A tailplane for a light unmanned aircraft has skins of only 0.4 mm plastic, which dent under a thumb. Please design what fills each half, left and right: 400 pieces a year. It sits far behind the balance point, so every gram counts.

x is outward from the middle, y aft from the leading edge at the middle. The room between the skins has a symmetrical four-digit section. The thicknesses are the room's own, but y runs to the skins' outer edges, so the room begins and ends 0.4 mm further in:
- x = 0: y from 0 to 76, 7 thick
- x = 50: 0 to 73, 6.9 thick
- x = 110: 1 to 67, 6.3 thick
- x = 165: 4 to 61, 5.4 thick
- x = 200: 11 to 56, 4.3 thick
- x = 225: the tip, 0.6 thick

A solid rib takes the centre up to x = 13. A 3 mm carbon spar lies at y = 24 on the middle plane and ends at x = 145. The skins meet on the middle plane and are joined at the leading edge, which needs backing. Air load is about 200 Pa.

The skins need stiffness against denting and a backing for their seam, at almost no mass. Polystyrene beads steamed in a mould give a finished section that weighs a gram or two, where cutting each one from block would leave the thin curved faces to handwork.

The mould parts on the middle plane, the same plane as the skins' seam, and the edges have 1.5 degrees of draft to both sides. Since the section is symmetrical, the piece turned over fits the other half, so one mould makes both.

The faces lie 0.2 mm inside the skins for glue. At the rear I stop at y = 56 near the root and 39 at the outer end, x = 190. The foam is still about 3 mm thick along that line; thinner edges would not fill with beads. By the same rule the front ends where the foam is 3 mm thick, 2.6 mm behind the leading edge near the root and 3.7 mm at the outer end. Carried on round the leading edge, it would run down to 0.6 to 0.85 mm, and its edge would not fill reliably. So the foam stops short of the seam, and beyond x = 190 there is none at all. A bead of epoxy with microballoons, laid in the nose from the root to the tip, backs the seam instead; it adds about 0.8 g to each half. A slot 3.05 mm wide, open at the root, goes through the full thickness, so the core drops over the spar.

The part in CadQuery (millimetres):

```python
"""Stabilizer core."""

import math
import cadquery as cq

BOND = 0.2  # glue line to the inside of a shell
SEAM = 0.08
SKIN = 0.4
CORE_DRAFT = 1.5
STAB_HALF = [(50, 0, 73, 6.9), (110, 1, 67, 6.3), (165, 4, 61, 5.4), (200, 11, 56, 4.3), (217, 19, 52, 2.7), (225, 30, 49, 0.6)]
STAB = [(-x, *row) for x, *row in STAB_HALF[::-1]] + [(0, 0, 76, 7)] + STAB_HALF
STAB_ROD_Y = 24
STAB_ROD_D = 3
STAB_ROD_L = 290
STAB_RIB_HALF = 13
STAB_CORE_END, STAB_CORE_BACK = 190, (56, 39)
STAB_CORE_BENDS = (80, 120, 150, 172)  # the front edge runs straight between these stations
CORE_EDGE = 3  # thinner foam does not fill with beads


def steps(start, end, count):
    return [start + (end - start) * k / count for k in range(count + 1)]


def blend(rows, at):
    """The values of a table between its rows, on a smooth curve."""
    k = min(max(sum(row[0] <= at for row in rows) - 1, 0), len(rows) - 2)

    def rate(j, i):
        p, q, r = rows[min(max(j, 1), len(rows) - 2) - 1:][:3]
        before, after = (q[i] - p[i]) / (q[0] - p[0]), (r[i] - q[i]) / (r[0] - q[0])
        return before + (after - before) * (2 * rows[j][0] - p[0] - q[0]) / (r[0] - p[0])

    a, b = rows[k], rows[k + 1]
    h = b[0] - a[0]
    t = (at - a[0]) / h
    return [(1 - t) ** 2 * ((1 + 2 * t) * a[i] + t * h * rate(k, i)) + t * t * ((3 - 2 * t) * b[i] + (t - 1) * h * rate(k + 1, i))
            for i in range(1, len(a))]


def curve(points):
    return cq.Edge.makeSpline(points, parameters=[float(k) for k in range(len(points))])


def thickness_at(share):
    """Half thickness of a four-digit airfoil of thickness 1."""
    return 5 * (0.2969 * share ** 0.5 - 0.126 * share - 0.3516 * share ** 2 + 0.2843 * share ** 3 - 0.1036 * share ** 4)


def shares(first=0.0, last=1.0, count=18):
    """Stations that lie closer toward both ends."""
    return [first + (last - first) * (1 + math.sin(angle) / math.sin(1.3)) / 2 for angle in steps(-1.3, 1.3, count)]


def chord_shares(first=0.0, last=1.0, count=18):
    return [root ** 2 for root in steps(first ** 0.5, last ** 0.5, count)]


def foil_point(rows, x, share, side, out=0.0):
    """A point on the inside of the stabilizer's upper (1) or lower (-1) skin, moved outward by out."""
    lead, trail, thick = blend(rows, x)

    def inside(u):
        return cq.Vector(x, lead + SKIN + u * (trail - lead - 2 * SKIN), side * (SEAM + thick * thickness_at(u)))

    way = (inside(min(share + 1e-6, 1)) - inside(max(share - 1e-6, 0))).normalized()
    normal = cq.Vector(0, -1, 0) if share == 0 else cq.Vector(0, -side * way.z, side * way.y)
    return inside(share) + normal * out


def foil_run(rows, x, side, out=0.0, first=0.0, last=1.0):
    return [foil_point(rows, x, share, side, out) for share in chord_shares(first, last)]


def foil_section(rows, x):
    """The room between the two skins at a station."""
    upper = foil_run(rows, x, 1, -BOND, 0.002, 0.88)
    lower = foil_run(rows, x, -1, -BOND, 0.002, 0.88)[::-1]
    return cq.Wire.assembleEdges([
        curve(upper),
        cq.Edge.makeLine(upper[-1], lower[0]),
        curve(lower),
        cq.Edge.makeLine(lower[-1], upper[0]),
    ])


def core_front(x):
    """Where the foam becomes CORE_EDGE thick; ahead of it a bead of filler backs the skins' seam."""
    points = (foil_point(STAB, x, share, 1, -BOND) for share in steps(0, 0.1, 1000))
    return next((x, p.y) for p in points if p.z >= CORE_EDGE / 2)


start = STAB_RIB_HALF + BOND
front = [core_front(x) for x in (start, *STAB_CORE_BENDS, STAB_CORE_END)]

tip = STAB[-1][0]
stations = [x for x in shares(-tip, tip, 40) if start - 30 < x < STAB_CORE_END + 12]
foil = cq.Workplane(obj=cq.Solid.makeLoft([foil_section(STAB, x) for x in stations]))

# the rod's slot widens away from the parting plane
widening = 2 * 15 * math.tan(math.radians(CORE_DRAFT))
slot = (
    cq.Workplane("XY", origin=(0, STAB_ROD_Y, 0))
    .rect(STAB_ROD_L + 2, STAB_ROD_D + 0.05)
    .workplane(offset=15)
    .rect(STAB_ROD_L + 2 + widening, STAB_ROD_D + 0.05 + widening)
    .loft(ruled=True)
)

upper_half = (
    cq.Workplane("XY")
    .polyline([*front, (STAB_CORE_END, STAB_CORE_BACK[1]), (start, STAB_CORE_BACK[0])])
    .close()
    .extrude(15, taper=CORE_DRAFT)
    .cut(slot)
    .intersect(foil)
)

result = upper_half.union(upper_half.mirror("XY"))
```
